Under the nose of a robot arm a spinning ball spline nut hangs from a flat face, z 0: its fixed flange is Ø64 with screw heads down to z −10, and the nut itself, Ø39, reaches z −37, where a Ø39 buffer on the Ø20 shaft comes up to meet it. Design the guard that keeps fingers and dirt off it, held by M3 threads in that face at (±32, 26) from the shaft's axis, with y towards the rear. It works indoors, in a cell whose guards keep hands from the arms and the shaft, carries no load, must come off from below with the shaft in place, and is needed 1,500 times a year.

The guard follows what it hides: a shallow pan round the wide flange and a narrow boss round the nut. The pan is 18 mm deep, which leaves 5.5 mm under the screw heads. The boss is Ø51 at its end and reaches 39 mm down, 2 mm past the nut.

Its hole is Ø43, so the buffer enters with 2 mm all round, and the guard slips down over the shaft, past the buffer and its collar. While the buffer is down, though, the hole leaves 11.5 mm round the shaft: a fingertip can reach the spinning nut's end, 2 mm inside, and the rising buffer can crush it there. A hole small enough to stop a finger would stop the buffer too, so from below this guard doesn't protect fingers, and the robot may run only with the cell's guards closed.

Injection moulded ABS suits a stepped, thin-walled shape at 1,500 a year. The wall is 2.5 mm throughout, with 1° of draft and everything open towards the arm, so the mould needs no slides.

The screws lie behind and beside the pan, so two flat ears carry them. A web along the ears' rear edge, 11 mm deep, stiffens them.

CAD program (FreeCAD, mm):

```python
"""Nut cover."""

import math
import FreeCAD as App
import Part
from FreeCAD import Vector

CLEAR = {3: 3.4, 4: 4.5, 5: 5.5, 6: 6.6, 8: 9}
BOSS_D = 51
BOSS_HOLE = 43
NUT_COVER_PLAN = [(24, -36), (38, -19), (38, 10), (18, 37)]
NUT_COVER_H, NUT_COVER_L, NUT_COVER_WALL, EAR_Y = 18, 39, 2.5, 34


def pairs(*points):
    return [(s * x, y) for x, y in points for s in (1, -1)]


NUT_COVER_SCREWS = pairs((32, 26))


def tan(angle):
    return math.tan(math.radians(angle))


def boss(d, tip, root, angle):
    """A round boss, d across at height tip, that widens by its draft toward root."""
    h = root - tip
    return Part.makeCone(d / 2, d / 2 + h * tan(angle), h, Vector(0, 0, tip))


def drafted(corners, offset, depth):
    """A polygon, grown by offset, that runs down from z = 0 and narrows by 1 degree."""
    points = [Vector(x, y, 0) for x, y in corners]
    outline = Part.makePolygon(points + points[:1])
    top = outline.makeOffset2D(offset) if offset else outline
    bottom = outline.makeOffset2D(offset - depth * tan(1))
    bottom.translate(Vector(0, 0, -depth))
    return Part.makeLoft([top, bottom], True, True)


def pad(w, y0, y1, depth, radius=0):
    x, y0, y1 = w / 2 - radius, y0 + radius, y1 - radius
    return drafted([(-x, y0), (x, y0), (x, y1), (-x, y1)], radius, depth)


def nut_cover_body(inset):
    corners = NUT_COVER_PLAN + [(-x, y) for x, y in reversed(NUT_COVER_PLAN)]
    body = drafted(corners, -inset, NUT_COVER_H - inset)
    bottom = min(body.Faces, key=lambda face: face.CenterOfMass.z)
    body = body.makeChamfer(6 - 0.6 * inset, bottom.Edges)
    return body.fuse(boss(BOSS_D - 2 * inset, inset - NUT_COVER_L, -5, 1))


def nut_cover_openings():
    w = NUT_COVER_WALL
    bore = Part.makeCylinder(BOSS_HOLE / 2, w, Vector(0, 0, -NUT_COVER_L))
    screws = [Part.makeCylinder(CLEAR[3] / 2, w, Vector(x, y, -w)) for x, y in NUT_COVER_SCREWS]
    return [bore] + screws


def make_nut_cover():
    w, (x, y) = NUT_COVER_WALL, NUT_COVER_PLAN[2]
    cover = nut_cover_body(0).multiFuse([
        pad(2 * x - 1, y - 5, EAR_Y, w, radius=1),
        pad(2 * x - 2, EAR_Y - w - 0.5, EAR_Y - 0.5, 11),
    ])
    cover = cover.removeSplitter().cut(nut_cover_body(w).removeSplitter())
    for opening in nut_cover_openings():
        cover = cover.cut(opening)
    return cover.removeSplitter()


result = make_nut_cover()
Part.show(result)
```
